A toy quadcopter's rotor hangs on a short shaft in two ball bearings. Measure from the outer face of the bearing farther from the rotor, toward the rotor.

- The bearings are 3 x 6 x 2 mm, at 0 to 2 and 8.3 to 10.3 mm. Their inner rings are 3.9 mm outside.
- A plastic wheel follows, with a 2.1 mm bore from 10.5 to 18.5 mm. It must neither turn nor slide on the shaft.
- The shaft goes in through both bearings first; the wheel is pressed on afterwards.
- The rotor pulls with 0.47 N away from the bearings at up to 5,640 rpm, and a knock may push it sideways with 10 N at 21.7 mm.
- It is used over damp grass, without oil.
- Yearly need: 400,000.

At 400,000 a year a headed pin beats a turned one with a retaining clip. Stainless wire is cold headed, which makes the thrust collar and the thin end without waste, and it stands damp grass.

The head is 0.9 mm thick and as wide as the bearing's inner ring, 3.9 mm, so the rotor's pull goes into that ring without rubbing on the outer one.

Two ground diameters set the fits. Under the head the seat is 3.00 mm, and that bearing is pressed on and locates the shaft. The other runs on 2.99 mm and can slide, so the two are never forced against each other.

The last 7.7 mm are knurled to 2.2 mm, 0.1 more than the wheel's bore. A 10 N knock bends the shaft most where this part begins: 10 x 11.2 / 1.05 = 107 MPa before the knurl's own notches, which the steel bears. The tip is chamfered to start the press.

The model, in CadQuery:

```python
"""Rotor shaft. The outer face of the bearing under the head is at z = 28, and the rotor lies toward -z."""

import cadquery as cq

SPOKE_Z = 17.7
TOWER_Z = SPOKE_Z
TOWER_TOP_Z = 28
BEARING_BORE = 3
BEARING_H = 2
BEARING_ZS = (TOWER_Z, TOWER_TOP_Z - BEARING_H)
JOURNAL_D, END_FLOAT = 2.99, 0.2
SHAFT_HEAD_D = 3.9
SHAFT_HEAD_H = 0.9
KNURL_D = 2.2
SHAFT_END_Z = 9.8


def shaft_profile(stock=0.0):
    """(radius, z) of the rotor shaft, with grinding stock. The bearing under the head is pressed on and locates it; the other slides on the journal."""
    step, seat, top = TOWER_Z - END_FLOAT, BEARING_BORE / 2 + stock, TOWER_TOP_Z + SHAFT_HEAD_H
    journal = seat if stock else JOURNAL_D / 2
    return [(0, SHAFT_END_Z), (KNURL_D / 2 - 0.2, SHAFT_END_Z), (KNURL_D / 2, SHAFT_END_Z + 0.4), (KNURL_D / 2, step), (BEARING_BORE / 2 - 0.15, step), (journal, step + 0.3), (journal, BEARING_ZS[1] - 0.3),
            (seat, BEARING_ZS[1]), (seat, TOWER_TOP_Z), (SHAFT_HEAD_D / 2, TOWER_TOP_Z), (SHAFT_HEAD_D / 2, top - 0.3), (SHAFT_HEAD_D / 2 - 0.3, top), (0, top)]


shaft = cq.Workplane("XZ").polyline(shaft_profile()).close().revolve(360, (0, 0, 0), (0, 1, 0))

result = shaft
```
